Design the piece that holds the free end of a forearm strap on a prosthetic hand. The strap is loop tape, 30 mm wide, with its loops outward. It lies round the forearm with its outer face at 33.5 mm radius, turns round a bar, and its free end comes back over itself for 100°. This piece joins the free end to the layer beneath. It must hold up to 35 N along the strap, yet peel open with one hand, many times a day and also when damp. The strap is flexible and sets no limit on thickness. The product needs 600 of them a year.

The layer beneath already offers loops, so hook tape sewn under the free end closes the strap without any hard part. It is cut to the strap's 30 mm width, so no hooks stand out at the sides to catch a sleeve.

The tab covers 60° of the 100° overlap, about 36 mm. That spreads 35 N over 30 × 36 mm, or 0.032 MPa of shear, and leaves the 15° next to the bar free to bend. The tape is 1 mm thick and takes the curve of the layer below, with an outer radius of 34.5 mm.

The last 25° at the strap's free end carry no hooks, which leaves about 15 mm of loose strap to grip and peel with one hand. A tab of 85°, or 50 mm, would lower the shear to 0.023 MPa, but its hooks would run right to that end and leave the fingers nothing to lift.

The model, in CadQuery:

```python
"""Hook tab. Hook tape, sewn under a strap's free end, where it meets the strap's loops"""

import math

import cadquery as cq

CUFF_R = 32
STRAP_W = 30
STRAP_T = 1.5
HOOK_T, HOOK_WRAP = 1, 60  # the hook tape under each free end, whose last 25 degrees stay bare for the fingers to lift


def rolled(radius, thickness, wrap, x0, x1):
    """Sheet rolled about X to an outer radius, over an angle that is centred on +Z."""
    inner = radius - thickness
    s, c = math.sin(math.radians(wrap / 2)), math.cos(math.radians(wrap / 2))
    return (
        cq.Workplane("YZ", origin=(x0, 0, 0))
        .moveTo(-inner * s, inner * c)
        .threePointArc((0, inner), (inner * s, inner * c))
        .lineTo(radius * s, radius * c)
        .threePointArc((0, radius), (-radius * s, radius * c))
        .close()
        .extrude(x1 - x0)
    )


HOOK_TAB = (CUFF_R + STRAP_T + HOOK_T, HOOK_T, HOOK_WRAP, -STRAP_W / 2, STRAP_W / 2)

result = rolled(*HOOK_TAB)
```
